Inside a robot's steel tub, a shelf on the side wall carries a chain drive. Origin: the shelf's top face, in the tub's middle; x runs to the wall, y to the rear.

1. The wall's inner face is at x = 149. Braces stand below at y = -198, -88 and 62.
2. The drive unit is held by M8 screws at (113.5, -101) and (113.5, -135). It slides 8 mm along y and needs a straight guide at x = 95.
3. A chain tensioner hangs on an M8 screw at (101, -68).
4. A servo driver is held by M4 screws at (114, -49) and (114, 73).
5. A sealing flange of 84 mm diameter sits on the wall at y = -145, 49 mm below the origin, and reaches in to x = 133. No weld may come within 8 mm of it.
6. The chain pulls down with 1.1 kN at x = 80, y = -120.
7. The battery's side is at x = 81.
8. 400 a year.

Five screws, a guide and a 1.1 kN pull all meet in one flat piece, so I laser-cut it from 6 mm S235 and weld it to wall and braces. The screw holes are drilled and tapped in the plate itself, after welding, so that distortion does not move them.

The inner edge does the guiding: it runs straight at x = 95 beside the drive. Behind the drive it steps toward the middle, to x = 90. At 95 only 2 mm of metal would remain beside the tensioner's M8 hole; now there are 7.

Over the sealing flange the wall edge has a notch, 66 mm wide at the wall and 19 mm deep, which keeps the weld away from the seal. The drive's pull therefore cannot go straight into the wall there. The plate carries it along to the braces at y = -88 and -198, one on each side of the notch. The brace at y = -198 is 4 mm thick, and a 3 mm fillet on its rear face would end 6 mm from the flange, 2 mm too near. So I ask the brace's designer to weld it to the wall with a 3 mm fillet on its front face only, which lies 13 mm from the flange. The model shows only the plate, without braces or welds. A 36 x 86 mm window lies under the servo driver.

CAD program (OpenSCAD, mm):

```openscad
// Ledge. Its inner edge guides the drive bracket. The origin lies in the top face, in the robot's middle.

$fn = 96;

WELD_LAND = 4.5;  // kept free beside each 3 mm fillet weld in the tub
WHEELBASE = 290;
AXLE_Y = WHEELBASE / 2;
TUB_X = 152;
SIDE_T = 3;
WALL_X = TUB_X - SIDE_T;
FRONT_T = 4;
CASE_X0 = 112;
CHAIN_ROOM = 11;  // beside a chain's middle; the connecting link's clip takes 10.05, either way round
ROW_PITCH = 21;
LONG_X = CASE_X0 - CHAIN_ROOM;
SHORT_X = LONG_X - ROW_PITCH;
MOTOR_Y = -120;
SHOE_Y = -68;
INNER_CHEEK = 6;
WINDOW_W = 24;
OUTER_CHEEK = 11;
BRACKET_FOOT_W = 19;
BRACKET_LIP = 2;
CHEEK_Z = INNER_CHEEK + WINDOW_W;
FOOT_Z = CHEEK_Z + OUTER_CHEEK;
FOOT_SCREW_PITCH = 34;
SLIDE_SLACKEN = 2;
SLIDE_TIGHTEN = 6;
MOTOR_X = SHORT_X - CHAIN_ROOM - INNER_CHEEK;
LEDGE_T = 6;
LEDGE_STEP_Y = -79;
LEDGE_Y1 = 80;
LEDGE_X = 90;
LEDGE_GUIDE_X = MOTOR_X + CHEEK_Z + BRACKET_LIP;
LEDGE_WINDOW = [36, 86, 6];  // width, length, corner radius
LEDGE_GAP = [66, 30];  // at the wall and at its floor: over the axle housing the ledge stands off the wall, and its own weld stays 8 away from the flange
LEDGE_GAP_DEEP = 19;
WEBS_Y = [-198, 62];
LEDGE_Y0 = WEBS_Y[0] - FRONT_T / 2 - WELD_LAND;
DRIVER_AT = [114, 12];
DRIVER_PITCH = 122;

function unit(v) = v / norm(v);

// The points of an arc of radius r that rounds the corner p between its neighbours a and b.
function arc(a, p, b, r) =
    let (
        u = unit(a - p),
        v = unit(b - p),
        half = acos(u * v) / 2,
        centre = p + unit(u + v) * r / sin(half),
        start = p + u * r / tan(half) - centre,
        from = atan2(start.y, start.x),
        turn = (cross(u, v) < 0 ? 1 : -1) * (180 - 2 * half),
        steps = ceil($fn * abs(turn) / 360)
    )
    [for (i = [0:steps]) centre + r * [cos(from + turn * i / steps), sin(from + turn * i / steps)]];

// A polygon through corners [x, y] or [x, y, radius].
module outline(corners) {
    n = len(corners);
    xy = [for (c = corners) [c[0], c[1]]];
    polygon([
        for (i = [0:n - 1])
            each len(corners[i]) > 2
                ? arc(xy[(i + n - 1) % n], xy[i], xy[(i + 1) % n], corners[i][2])
                : [xy[i]]
    ]);
}

module rounded_rectangle(width, length, r) {
    offset(r = r)
        square([width - 2 * r, length - 2 * r], center = true);
}

FOOT_SLOTS = [for (s = [1, -1]) [s * FOOT_SCREW_PITCH / 2, FOOT_Z + BRACKET_FOOT_W / 2]];
FOOT_SCREWS = [for (slot = FOOT_SLOTS) [MOTOR_X + slot[1], MOTOR_Y + slot[0] + (SLIDE_TIGHTEN - SLIDE_SLACKEN) / 2]];
DRIVER_SCREWS = [for (s = [1, -1]) [DRIVER_AT[0], DRIVER_AT[1] + s * DRIVER_PITCH / 2]];
LEDGE_THREADS = [[8, [each FOOT_SCREWS, [LONG_X, SHOE_Y]]], [4, DRIVER_SCREWS]];  // diameter, spots

mouth = LEDGE_GAP[0] / 2;
floor_half = LEDGE_GAP[1] / 2;
gap = [
    [WALL_X, -AXLE_Y - mouth],
    [WALL_X - LEDGE_GAP_DEEP, -AXLE_Y - floor_half, 10],
    [WALL_X - LEDGE_GAP_DEEP, -AXLE_Y + floor_half, 10],
    [WALL_X, -AXLE_Y + mouth]
];

translate([0, 0, -LEDGE_T])
    linear_extrude(LEDGE_T)
        difference() {
            outline([
                [WALL_X, LEDGE_Y0],
                each gap,
                [WALL_X, LEDGE_Y1],
                [LEDGE_X, LEDGE_Y1, 4],
                [LEDGE_X, LEDGE_STEP_Y, 2],
                [LEDGE_GUIDE_X, LEDGE_STEP_Y, 2],
                [LEDGE_GUIDE_X, LEDGE_Y0, 4]
            ]);
            translate(DRIVER_AT)
                rounded_rectangle(LEDGE_WINDOW[0], LEDGE_WINDOW[1], LEDGE_WINDOW[2]);
            for (thread = LEDGE_THREADS, spot = thread[1])
                translate(spot)
                    circle(d = thread[0]);
        }
```
